The steered drive wheel of a pallet truck hangs from this plate, which lies on a shelf in the chassis. Datum: the steering axis, and the shelf's top face.
- Slewing ring beneath: outside 295, twelve M10 on a 270 circle, first at 15°. Its inner screws turn with the wheel on a 184 circle, with 16 mm heads, and are reached from above.
- Steering motor on top, on the -y side: pilot 50, four M6 on a 70 square turned by 45°. Its pinion of 20 teeth meshes with a ring gear of 123, module 2.5, backlash 0.3 (the teeth of each gear are cut 0.15 thin).
- Shelf: M12 threads at x = ±135, y = -205, -125 and 125.
- Loads: 5 kN up from the wheel, and 2.7 kN of traction at the floor, 344 below.
- 200 a year.

The gears mesh properly only if ring and motor keep their distance: 2.5 x 143 / 2 = 178.75 mm. So the seat for the ring and the bore for the motor are milled in one set-up.

The blank is laser-cut from 19.05 mm S355, 318 x 404 mm with 20 mm corners. This leaves 11 mm outside the ring's seat and room for the motor's screws at one end. The seat is a recess 295.16 across and 2 deep in the underside. It centres the ring, and twelve screws clamp it. The motor's bore is 50.03, a close fit on its pilot.

A 216 opening in the middle clears the turning screw heads, which reach 200 across, and lets a key in from above.

Traction tilts the plate with 2.7 kN x 0.344 m = 0.93 kN m. Six M12 screws, spread over 270 x 330 mm, hold it to the shelf.

The model, in CadQuery:

```python
"""Drive plate."""

import cadquery as cq

T19 = 19.05
CLEAR = {3: 3.4, 4: 4.5, 5: 5.5, 6: 6.6, 8: 9, 10: 11, 12: 13.5}  # clearance holes, ISO 273
MODULE = 2.5
RING_TEETH = 123
PINION_TEETH = 20
SLEW = (160, 295, 35)  # crossed roller ring: bore, outside, width
SLEW_PCD, SLEW_SCREWS, SLEW_SEAT, SEAT_PLAY, PILOT_PLAY = (184, 270), 12, 2, 0.16, 0.03
DRIVE_PLATE, PLATE_BORE, PLATE_SCREWS = (-159, 159, -239, 165), 216, [(x, y) for x in (-135, 135) for y in (-205, -125, 125)]
PINION_Y = -MODULE * (RING_TEETH + PINION_TEETH) / 2
SERVO_PILOT = 50
SERVO_HOLES = 70
SERVO_TURN = 45

x0, x1, y0, y1 = DRIVE_PLATE

plate = (
    cq.Workplane("XY")
    .center((x0 + x1) / 2, (y0 + y1) / 2)
    .rect(x1 - x0, y1 - y0)
    .extrude(T19)
    .edges("|Z")
    .fillet(20)
    .faces(">Z")
    .workplane(origin=(0, 0, T19))
    .pushPoints([(0, 0)])
    .hole(PLATE_BORE)
    .pushPoints([(0, PINION_Y)])
    .hole(SERVO_PILOT + PILOT_PLAY)
    .polarArray(SLEW_PCD[1] / 2, 15, 360, SLEW_SCREWS)
    .hole(CLEAR[10])
    .pushPoints(PLATE_SCREWS)
    .hole(CLEAR[12])
    .transformed(offset=(0, PINION_Y, 0), rotate=(0, 0, SERVO_TURN))
    .rect(SERVO_HOLES, SERVO_HOLES, forConstruction=True)
    .vertices()
    .hole(6)
)

seat = cq.Workplane("XY").circle((SLEW[1] + SEAT_PLAY) / 2).extrude(SLEW_SEAT)

result = plate.cut(seat)
```
